Job: the fixed half of a toy's power connector, set in a battery box's wall. Children push a plug onto it.

Datum: centre of its outer face, z outward, y up.
- The wall has a 16 mm square window that opens in two halves. The wall lies from z = −0.2 to −1.6.
- A circuit board stands behind, at z = −6.8.
- Four flat blades, 1.2 × 0.5 mm, come from the board and end at z = 2.3. They stand at x = −2.25 and 0.75 (y = −4.2), and x = −0.75 and 2.25 (y = −2.4).
- The plug grips 4.8 mm studs, 1.7 mm high, at x = ±4, y = 4. It has a pocket 11.3 × 6.3 mm, 3.9 mm deep, about y = −3.3, and a notch 8.2 mm wide and 1.8 mm deep from there to its lower edge.
- The plug must fit one way only, and fingers must not bend the blades.
- It is pushed and pulled with 25 N. 50,000 a year.

The push and the pull take different paths here. I mould a plate in ABS, 15.8 mm square and 1.8 mm thick, which the two halves of the window enclose.

For the pull, four ears behind the plate reach 1 mm past its edge and catch behind the wall. The studs lie 4 mm above centre, so the upper two ears take about 9 N each. Over 2.5 × 1 mm that is 3.7 MPa in shear and, with the wall bearing 0.55 mm out from the plate, about 12 MPa in bending; ABS bears about 40 MPa. For the push, four tapered posts stand on the board. They are 1.6 mm across at the tip. The upper two are level with the studs and take nearly all of the 25 N as the plug goes on, which gives about 6 MPa.

A collar, 11 × 6 mm with 1 mm walls, surrounds the blades. It rises 2.6 mm, 0.3 mm above their tips, and fits the plug's pocket. Below it an 8 mm tab fills the plug's notch and runs on past the plate's edge. With both studs above, the plug goes on only one way.

The blade slots are 1.14 mm wide and grip the 1.2 mm blades. The gate's mark lies in a notch 0.4 mm deep in the side.

The part in build123d (millimetres):

```python
"""Connector pad. z from the pad's face outward, y up."""

from build123d import *

PITCH = 8
DRAFT = 1
GATE_SINK = 0.4
STUD_D = 4.8
STUD_H = 1.7
RIBBON_PITCH = 1.5
CORES = [(k - 1.5) * RIBBON_PITCH for k in range(4)]
BOARD_X = 20.4
BOARD_T = 1
PAD_W = 15.8
PAD_FACE = 28.2
PAD_BACK = 26.4
DOCK_W, DOCK_H, DOCK_Z, DOCK_RISE, DOCK_WALL, KEY_TAB_W, KEY_TAB_END = 11, 6, -3.3, 2.6, 1, 8, -10.3
STAGGER = 0.9
POLES = [(x, DOCK_Z - STAGGER * (-1) ** k) for k, x in enumerate(CORES)]  # the blades, 1.5 apart in x, in two rows
BLADE_T = 0.5
BLADE_W = 1.2
BOTTOM = (Align.CENTER, Align.CENTER, Align.MIN)
TOP = (Align.CENTER, Align.CENTER, Align.MAX)


def block(x, y, z, mode=Mode.ADD):
    """A box between two x, two y and two z."""
    with Locations((sum(x) / 2, sum(y) / 2, sum(z) / 2)):
        Box(abs(x[1] - x[0]), abs(y[1] - y[0]), abs(z[1] - z[0]), mode=mode)


def quartered(*spots):
    return [(a * x, b * y) for x, y in spots for a in (1, -1) for b in (1, -1)]


def connector_face(z, floor):
    """Two studs, the contact dock and its key tab, on a face at z."""
    with Locations((PITCH / 2, PITCH / 2, z), (-PITCH / 2, PITCH / 2, z)):
        Cylinder(STUD_D / 2, STUD_H, align=BOTTOM)
    with BuildSketch(Plane((0, DOCK_Z, z))) as dock:
        RectangleRounded(DOCK_W, DOCK_H, DOCK_WALL)
        Rectangle(DOCK_W - 2 * DOCK_WALL, DOCK_H - 2 * DOCK_WALL, mode=Mode.SUBTRACT)
    extrude(dock.sketch, DOCK_RISE)
    with BuildSketch(Plane((0, KEY_TAB_END, z - floor))) as tab:
        Rectangle(KEY_TAB_W, DOCK_Z - DOCK_H / 2 + 0.3 - KEY_TAB_END, align=(Align.CENTER, Align.MIN))
    extrude(tab.sketch, floor + STUD_H, taper=DRAFT)


back, board = PAD_BACK - PAD_FACE, BOARD_X + BOARD_T - PAD_FACE
with BuildPart() as part:
    block((-PAD_W / 2, PAD_W / 2), (-PAD_W / 2, PAD_W / 2), (back, 0))
    block((PAD_W / 2 - GATE_SINK, PAD_W), (-PITCH / 4, PITCH / 4), (back, back / 3), Mode.SUBTRACT)  # sinks the gate's mark
    for a, b in quartered((1, 1)):
        block((a * (KEY_TAB_W / 2 + 0.8), a * (PAD_W / 2 - 0.6)), (b * (PAD_W / 2 - 1.6), b * (PAD_W / 2 + 1)), (back - 1, back))  # ears behind the wall
    with Locations(*[(x, y, back) for x, y in quartered((PITCH / 2 + 2, PITCH / 2))]):
        Cone(0.8, 1, back - board, align=TOP)  # posts that stand on the board
    connector_face(0, 0)
    with Locations(*POLES):
        Box(BLADE_W - 0.06, BLADE_T, PITCH, mode=Mode.SUBTRACT)

result = part.part
```
